- Upright live bar that feeds three meter sockets, one above another, in an outdoor cabinet: 400 A continuous. Two stand side by side, centres 120 mm apart, one for each phase.
- Datum: the lowest socket's tap; heights upward, widths from the bar's centre line.
- Taps: copper straps on the front face at 0, 228.6 and 457.2 mm, 5 mm outward, each on one M6 stud.
- Feed: a 40 mm wide cross bus on the rear face, with two M6 studs 20 mm apart, centred at 141 mm on the left bar and 46 mm on the right.
- Five insulating supports, 28 mm thick, centred from -27.5 mm upward every 114.3 mm. Their openings will be made to suit the bar.
- An earthed wall stands 34 mm outward of the centre line. Keep 12.7 mm from it.
- A 220 kA peak pushes the bars apart with 81 kN/m.
- 6,000 a year, one design for both sides.

A straight bar does all of this, so I saw it from round-edged flat bar, drill it and tin it. There is room for a thick section, which lets me use aluminium: 40 x 10 mm carries 400 A at 1.0 A/mm². The bar weighs 0.53 kg; in copper it would be 1.8 kg.

The 40 mm width lies in the direction of the short-circuit force. Between two supports the bending stress is 81 x 114.3² / 8 / 2,416 = 55 MPa. The ends of the current loop add to that, which is to be tested. The width also leaves 14 mm to the earthed wall. The 4 mm edge radius spares the supports a sharp inner corner.

The bar is 511.7 mm long, from the lowest support's underside to 13 mm above the top tap.

All holes are 6 mm, for pressed-in studs. Both bars get the hole pairs for either cross bus. Turned over, the same piece then serves the other side, with its taps outward again.

CAD program (FreeCAD, mm):

```python
"""Riser bus, as it stands on the right: X outward, Z to the front, Y up from the cabinet's lower edge, with the lowest tap at Y = 389. Pierced for either cross bus, and turned over for the left side."""

import FreeCAD as App
import Part
from FreeCAD import Vector

SIDES = (-1, 1)
METER_PITCH = 228.6
METER_LOW = 314
METER_Z = [METER_LOW + k * METER_PITCH for k in range(3)]
LINE_STUD_Y = 75
STUD = 6
BUS_N_Z, BUS_PITCH = 340, 95  # height of the neutral bus, and the step from it to cross bus B (right bar) and on to A (left bar)
BUS_B_Z, BUS_A_Z = BUS_N_Z + BUS_PITCH, BUS_N_Z + 2 * BUS_PITCH
RISER_W = 40
RISER_T = 10
RISER_R = 4
RISER_AT = 60
TAP_AT = 65
TAP_END = 13
LAP_STUDS = 20
TAP_Z = [z + LINE_STUD_Y for z in METER_Z]
YOKE_T = 28
YOKE_DROP = 27.5
RISER_SUPPORT_Z = [TAP_Z[0] - YOKE_DROP + k * METER_PITCH / 2 for k in range(5)]

laps = [z + j * LAP_STUDS / 2 for z in (BUS_A_Z, BUS_B_Z) for j in SIDES]

y0, y1 = RISER_SUPPORT_Z[0] - YOKE_T / 2, TAP_Z[-1] + TAP_END
riser = Part.makeBox(RISER_W, y1 - y0, RISER_T, Vector(-RISER_W / 2, y0, -RISER_T / 2))
riser = riser.makeFillet(RISER_R, [e for e in riser.Edges if e.BoundBox.YLength > 1])

spots = [(TAP_AT - RISER_AT, y) for y in TAP_Z] + [(0, y) for y in laps]
holes = [Part.makeCylinder(STUD / 2, RISER_T + 2, Vector(x, y, -RISER_T / 2 - 1)) for x, y in spots]
riser = riser.cut(holes)

result = riser
Part.show(result)
```
